The last gear of a toy's wheel drive turns the axle that carries the wheel. It has 40 teeth of module 0.5 and a profile shift of -0.2, and meshes with an 11-tooth acetal pinion, shifted +0.4, on a pin 12.85 mm away. The axle is 3 mm thick and knurled here, with a collar 4.6 mm across. Inward from the collar's face, a free-running gear on the same axle begins at 4.4 mm, and a 20.4 mm wheel on the neighbouring pin begins at 5.0 mm; the pinion's teeth reach that far. The axle passes up to 35 mN·m. Production takes 400,000 a year.

At the pitch radius of 10 mm, 35 mN·m is 3.5 N on the teeth, which moulded nylon carries, and nylon suits the acetal pinion.

The bore is 2.96 mm, so the gear presses on the plain size by 0.04 mm, and the knurl bites deeper to carry the torque. The hub is 5.8 mm across and 4.2 mm long. It seats against the collar and leaves 0.2 mm to the free gear.

The teeth are 3.3 mm wide and stand 0.3 mm back from the collar end and 0.6 mm from the other, so only the hub can touch a neighbour. A 1.4 mm web in the middle joins hub and rim. With equal recesses on both sides the gear shrinks evenly and stays flat, and the gate can sit on the web, clear of the hub's faces.

The part in build123d (millimetres):

```python
"""Output gear. z = 0 is the end away from the collar, and z points outward to the collar's face at z = 4.2."""

from functools import cache
from math import acos, cos, degrees, pi, radians, sin, tan
from build123d import *

RIB_DRAFT = 0.6
MODULE, PRESSURE_ANGLE, THINNING = 0.5, 20, 0.05
PINION_ADDENDUM, WHEEL_ADDENDUM = 0.9, 1.05  # the teeth stay in mesh with all bearing play taken up
MIDDLE_TEETH = 12
OUTPUT_TEETH = 40
OUTPUT_SHIFT = -0.2
AXLE_D = 3
AXLE_STEP = 27.8
COLLAR_L = 0.7
KNURL_PRESS = 0.04  # on the plain size; the knurl stands proud of that
OUTER_SEAT = 32.9
END_PLAY = 0.2
FRONT = Plane.XZ.location  # x to the right, y up, z forward


def slope(angle):
    return tan(radians(angle))


def polar(r, angle):
    return r * cos(radians(angle)), r * sin(radians(angle))


def outline(corners, radius=0):
    with BuildSketch() as sketch:
        Polygon(*corners, align=None)
        if radius:
            fillet(sketch.vertices(), radius)
    face = sketch.face()
    return face if face.normal_at().Z > 0 else -face


def turned(*corners):
    """A solid of revolution about z through corners (radius, z)."""
    return Solid.revolve(FRONT * outline(corners), 360, Axis.Z)


def boss(d, tip, root, draft=RIB_DRAFT):
    """A boss or core pin: d across at its tip, thicker toward its root."""
    return turned((0, tip), (d / 2, tip), (d / 2 + abs(root - tip) * slope(draft), root), (0, root))


def pitch_r(teeth):
    return MODULE * teeth / 2


def tooth_angle(teeth, shift, r):
    """Half the angle, in radians, that an involute tooth spans at radius r."""
    involute = lambda a: tan(a) - a
    base = pitch_r(teeth) * cos(radians(PRESSURE_ANGLE))
    thick = MODULE * (pi / 2 + 2 * shift * slope(PRESSURE_ANGLE)) - THINNING
    return thick / (2 * pitch_r(teeth)) + involute(radians(PRESSURE_ANGLE)) - involute(acos(min(base / r, 1)))


def root_r(teeth, shift):
    return pitch_r(teeth) + MODULE * (shift - 1.25)


@cache
def spur(teeth, shift):
    """The outline of a spur gear, with a tooth on +x."""
    root, tip = root_r(teeth, shift), pitch_r(teeth) + MODULE * (shift + (PINION_ADDENDUM if teeth <= MIDDLE_TEETH else WHEEL_ADDENDUM))
    start = max(pitch_r(teeth) * cos(radians(PRESSURE_ANGLE)), root)
    at = lambda k, side, r: polar(r, 360 * k / teeth + side * degrees(tooth_angle(teeth, shift, r)))
    with BuildSketch() as gear:
        with BuildLine():
            edges = []
            for k in range(teeth):
                edges += [Edge.make_three_point_arc(*(at(k, side, r) for r in (start, (start + tip) / 2, tip))) for side in (-1, 1)]
                edges += [Edge.make_line(at(k, -1, tip), at(k, 1, tip)), Edge.make_line(at(k, 1, root), at(k + 1, -1, root))]
                edges += [Edge.make_line(at(k, side, root), at(k, side, start)) for side in (-1, 1) if start > root]
            add(edges)
        make_face()
    return gear.sketch


def bore(d, z0, z1, lead=0.25):
    """A through bore with a lead-in at both ends."""
    return turned((0, z0), (d / 2 + lead, z0), (d / 2, z0 + lead), (d / 2, z1 - lead), (d / 2 + lead, z1), (0, z1))


OUTPUT_L = OUTER_SEAT - END_PLAY - COLLAR_L - AXLE_STEP
OUTPUT_WHEEL, OUTPUT_WEB = (0.6, 3.9), 1.4

low, high = OUTPUT_WHEEL
rim, middle, hub = root_r(OUTPUT_TEETH, OUTPUT_SHIFT) - 1.3, (low + high) / 2, AXLE_D + 2.8
with BuildPart() as gear:
    extrude(Pos(0, 0, low) * spur(OUTPUT_TEETH, OUTPUT_SHIFT), high - low, dir=(0, 0, 1))
    for face, end, side in ((low, 0, -1), (high, OUTPUT_L, 1)):
        add(boss(2 * rim - 0.3, middle + side * OUTPUT_WEB / 2, face, 8), mode=Mode.SUBTRACT)
        add(boss(hub, end, middle, 3))
    add(bore(AXLE_D - KNURL_PRESS, 0, OUTPUT_L), mode=Mode.SUBTRACT)

result = gear.part
```
